Behind each of the two heads of a solvent pump sits a housing that backs up the high-pressure seal and holds a second, rear seal. Solvent that passes the first seal must show itself and not reach the drive. 400 a year.

Datum: front face of the pump's frame, on the piston's axis, forward positive.

- Piston: 3.175 mm, running right through.
- Frame: bore 22 mm; a retainer cup in it faces you at -3.
- Rear seal: 6.35 mm outside, 3 long, kept in by that cup.
- Head: 42 mm across, 24.6 over its flats, which lie above and below, rear face at +12, with a centring bore of 12 mm, 2.1 deep. A backup ring, 6.3 mm outside, begins at +14 and must be supported there.
- Two M4 screws, 31 mm apart, level with the axis and one on each side of it, run from the head into the frame.

Pressure reaches 41 MPa, in tetrahydrofuran.

This housing has to line up three things on one axis: frame, seals and head. Turning gives that, so it is turned from 316 bar, which tetrahydrofuran doesn't touch, then milled to the head's flats and drilled.

At the rear, a spigot 21.97 mm across and 3 long enters the frame's bore. At the front, a pilot of 11.97 mm and 2 long centres the head, and its end face carries the backup ring. The seal's ring area is 23.7 mm², so 41 MPa pushes with 970 N. On the 22 mm² of contact that makes 44 MPa, which 316 bears.

The way for the piston is 3.4 mm, so the piston touches only the seals. The rear seal's seat is 6.35 mm across and 3.5 deep, open to the rear, where the cup shuts it.

Halfway along the 12 mm body, a 2.5 mm hole leads from the way down to the lower flat. Leakage from the main seal drips out there, in sight, before it meets the rear seal.

The part in FreeCAD (millimetres):

```python
"""Seal housing, drawn standing on its rear end: z = 0 is the frame's front face, +z (UP here) points forward, and +y (BACK here) is up in the pump."""

import FreeCAD as App
import Part
from FreeCAD import Vector

UP = Vector(0, 0, 1)
DOWN = Vector(0, 0, -1)
BACK = Vector(0, 1, 0)
SIDES = (-1, 1)
CLEAR = {3: 3.4, 4: 4.5, 5: 5.5}
HEAD_D = 42
HEAD_FLAT = 12.3
HEAD_SCREWS = 31
PISTON_BORE = 3.4
SEAL_D = 6.35
SEAL_LENGTH = 3
PILOT_D = 12
PILOT_LENGTH = 2
HOUSING_LENGTH, SPIGOT_LENGTH = 12, 3
BUSH_D = 22


def spin(profile):
    """Revolves a list of (diameter, z) about z."""
    points = [Vector(0, d / 2, z) for d, z in profile]
    section = Part.Face(Part.makePolygon(points + points[:1]))
    return section.revolve(Vector(0, 0, 0), UP, 360)


def solid_of(profile):
    """A turned outline closed over the axis."""
    return [(0, profile[0][1]), *profile, (0, profile[-1][1])]


HEAD_BOLTS = [(s * HEAD_SCREWS / 2, 0) for s in SIDES]
PILOT_TOP = HOUSING_LENGTH + PILOT_LENGTH
HOUSING_PROFILE = [
    (BUSH_D - 0.82, -SPIGOT_LENGTH), (BUSH_D - 0.03, 0.4 - SPIGOT_LENGTH), (BUSH_D - 0.03, 0), (HEAD_D - 0.6, 0), (HEAD_D, 0.3),
    (HEAD_D, HOUSING_LENGTH - 0.3), (HEAD_D - 0.6, HOUSING_LENGTH), (PILOT_D - 0.03, HOUSING_LENGTH), (PILOT_D - 0.03, PILOT_TOP - 0.3), (PILOT_D - 0.63, PILOT_TOP),
]
HOUSING_SEATS = [(SEAL_D + 0.6, -SPIGOT_LENGTH), (SEAL_D, 0.5 - SPIGOT_LENGTH), (SEAL_D, SEAL_LENGTH + 0.5 - SPIGOT_LENGTH)]
HOUSING_WAY = Part.makeCylinder(PISTON_BORE / 2, SPIGOT_LENGTH + PILOT_TOP, Vector(0, 0, -SPIGOT_LENGTH), UP)
HOUSING_BORES = [
    *[Part.makeCylinder(CLEAR[4] / 2, HOUSING_LENGTH, Vector(x, y, HOUSING_LENGTH), DOWN) for x, y in HEAD_BOLTS],
    Part.makeCylinder(2.5 / 2, HEAD_FLAT, Vector(0, -HEAD_FLAT, HOUSING_LENGTH / 2), BACK),  # weep hole
]

housing = spin(solid_of(HOUSING_PROFILE))
housing = housing.common(Part.makeBox(2 * HEAD_D, 2 * HEAD_FLAT, 2 * HEAD_D, Vector(-HEAD_D, -HEAD_FLAT, -HEAD_D)))
housing = housing.cut(spin(solid_of(HOUSING_SEATS)))
for bore in [HOUSING_WAY, *HOUSING_BORES]:
    housing = housing.cut(bore)

result = housing.removeSplitter()
Part.show(result)
```
